A robot finger needs a fixed root to tie its knuckle to the palm frame. Datum: the knuckle axis, z toward the fingertip, y toward the back.

- Knuckle: a 3 mm pin in two pressed bushes, 4 mm outside, 2 mm long, with 5 mm collars 0.3 mm thick. The finger's fork is 7.4 mm wide there; its web passes 6.4 mm away, and the spring along its back, which turns with it, 3.5 mm away.
- A link, 1.5 mm thick with a 3.8 mm eye, turns on a pressed 2 mm pin at y −3.4, z −2.6, from 7 degrees behind upright to 78 degrees palmward.
- Frame: a 6.68 mm groove, floor at y −7, with a 3.5 mm hole at z −18.25. M2.5 screws at z −12.5 and −24 reach y −3.3.
- The rocking drive needs the space behind y −3.0 below z −15.2, and behind y 3.4 above.
- Loads: knuckle 380 N up, link pin 165 N down; finger closed, link pin 200 N backward; 18% more at stall.
- 4,000 a year.

The net load is the drive's thrust, 220 N or 260 N stalled, along the groove. Screws in clearance holes would slip under it, so I give the bracket a peg of 3.42 mm for the frame's hole: 260 N / 9.2 mm² is 28 MPa in shear. The two M2.5 screws then only hold it down, with 3.7 mm of thread each.

At 4,000 a year I die-cast it in A380, drafted 1 degree from its middle plane. A slide forms the link's slot, 2 mm wide at its floor and open toward the fingertip. The bush seats, pin hole and threads are cut in a jig.

The body is 6.6 mm wide, which leaves about 0.1 mm beside each bush collar in the fork. The cheeks beside the slot are about 2.2 mm thick, enough for the 2 mm bushes. Between bush seat and link pin 1.3 mm of metal remains. Below z −15 the back steps down to y −3.3, 0.3 mm clear of the drive as it rocks.

The part in build123d (millimetres):

```python
"""Knuckle bracket."""

import math
from build123d import *

DRAFT = 1
PIN_D = 2
PRESS = 0.02
PIN_SEAT = PIN_D - PRESS
LEAD_IN = 0.3
BUSH_D = 4
STRUT_ROOT = (-3.4, -2.6)
LINK_SLOT = 2
BRACKET_W, BRACKET_FACE, SLOT_FLOOR = 6.6, -5.5, -4.8
BRACKET_SEAT, BRACKET_HEEL, BRACKET_PEG, PEG_D = -7, -26.7, -18.25, 3.5  # its peg bears the servo's thrust
BRACKET_SCREWS, BRACKET_BACKS = (-12.5, -24), (2.4, -3.3)
BRACKET = [(BRACKET_SEAT, BRACKET_HEEL), (BRACKET_BACKS[1], BRACKET_HEEL, 0.5), (BRACKET_BACKS[1], -15, 1), (BRACKET_BACKS[0], -15, 0.5), (BRACKET_BACKS[0], -4.5, 3), (3.1, -1.5, 3),
           (3.1, 3.3, 3.1), (BRACKET_FACE, 3.3, 5), (BRACKET_FACE, -7.2, 1), (BRACKET_SEAT, -8.7)]


def side(x=0.0):
    """The sketch plane of (y, z) at x."""
    return Plane.YZ.offset(x)


def front(y=0.0):
    """The sketch plane of (x, z) at y; it faces the palm side."""
    return Plane.XZ.offset(-y)


def level(z=0.0):
    return Plane.XY.offset(z)


def oblong(u0, u1, v0, v1, r=0):
    return [(u0, v0, r), (u1, v0, r), (u1, v1, r), (u0, v1, r)]


def profile(plane, corners):
    """A sketch of straight lines with rounded corners."""
    if sum(a[0] * b[1] - a[1] * b[0] for a, b in zip(corners, [*corners[1:], corners[0]])) < 0:
        corners = corners[::-1]
    points, bends, edges = [Vector(*c[:2]) for c in corners], [], []
    for k, (p, corner) in enumerate(zip(points, corners)):
        r = corner[2] if len(corner) > 2 else 0
        a, b = (points[k - 1] - p).normalized(), (points[(k + 1) % len(points)] - p).normalized()
        half = math.acos(a.dot(b)) / 2
        bends.append((p + a * (r / math.tan(half)), p + (a + b).normalized() * (r / math.sin(half) - r), p + b * (r / math.tan(half))) if r else (p,))
    for bend, following in zip(bends, bends[1:] + bends[:1]):
        if len(bend) > 1:
            edges.append(Edge.make_three_point_arc(*bend))
        if (following[0] - bend[-1]).length > 1e-6:
            edges.append(Edge.make_line(bend[-1], following[0]))
    return plane * Face(Wire(edges))


def disc(plane, centre, d):
    return plane * Face(Wire.make_circle(d / 2, Plane((*centre, 0))))


def prism(sketch, length, taper=0):
    way = sketch.normal_at() * length
    return Solid.extrude_taper(sketch, way, taper) if taper else Solid.extrude(sketch, way)


def rod(d, start, way, length):
    return Solid.make_cylinder(d / 2, length, Plane(start, z_dir=way))


def lead_in(d, mouth, way):
    """The countersink of a hole."""
    return Solid.make_cone(d / 2 + LEAD_IN, d / 2 - LEAD_IN, 2 * LEAD_IN, Plane(mouth, z_dir=way))


def cross_hole(centre, d, *mouths):
    """A hole along x, countersunk in the faces at the given x."""
    hole = rod(d, (-20, *centre), (1, 0, 0), 40)
    return hole.fuse(*(lead_in(d, (x, *centre), (-x, 0, 0)) for x in mouths)) if mouths else hole


def tunnel(rows):
    """A tapering passage along z through rows of z, half width, y0, y1, corner radius."""
    return Solid.make_loft([profile(level(z), oblong(-w, w, y0, y1, r)).outer_wire() for z, w, y0, y1, r in rows], ruled=True)


def drafted(corners, half):
    """A side outline that narrows from the middle plane to both sides."""
    one = prism(profile(side(), corners), half, DRAFT)
    return one.fuse(one.mirror(Plane.YZ))


def link_slot(floor, way, width=LINK_SLOT):
    """The slot for a link, from its floor out along z."""
    rows = [(floor, width / 2, -12, 12, 0), (floor + way * 24, width / 2 + 0.3, -13, 13, 0)]
    return tunnel(rows[::way])


def bracket_blank():
    """Drafted all round but for its flat seat."""
    with BuildPart() as part:
        add(drafted([(y - 0.1 * (y == BRACKET_SEAT), *rest) for y, *rest in BRACKET], BRACKET_W / 2))
        extrude(profile(front(BRACKET_SEAT), oblong(-5, 5, -30, 10)), 1, mode=Mode.SUBTRACT)
        extrude(disc(front(BRACKET_SEAT), (0, BRACKET_PEG), PEG_D - 0.08), 2)
        chamfer(part.faces().sort_by(Axis.Y)[0].edges(), LEAD_IN)
    return part.part


with BuildPart() as part:
    add(bracket_blank())
    add(link_slot(SLOT_FLOOR, 1), mode=Mode.SUBTRACT)
    add([cross_hole((0, 0), BUSH_D, BRACKET_W / 2, -BRACKET_W / 2), cross_hole(STRUT_ROOT, PIN_SEAT, BRACKET_W / 2)], mode=Mode.SUBTRACT)
    add([rod(2.5, (0, BRACKET_SEAT, z), (0, 1, 0), 11) for z in BRACKET_SCREWS], mode=Mode.SUBTRACT)

result = part.part
```
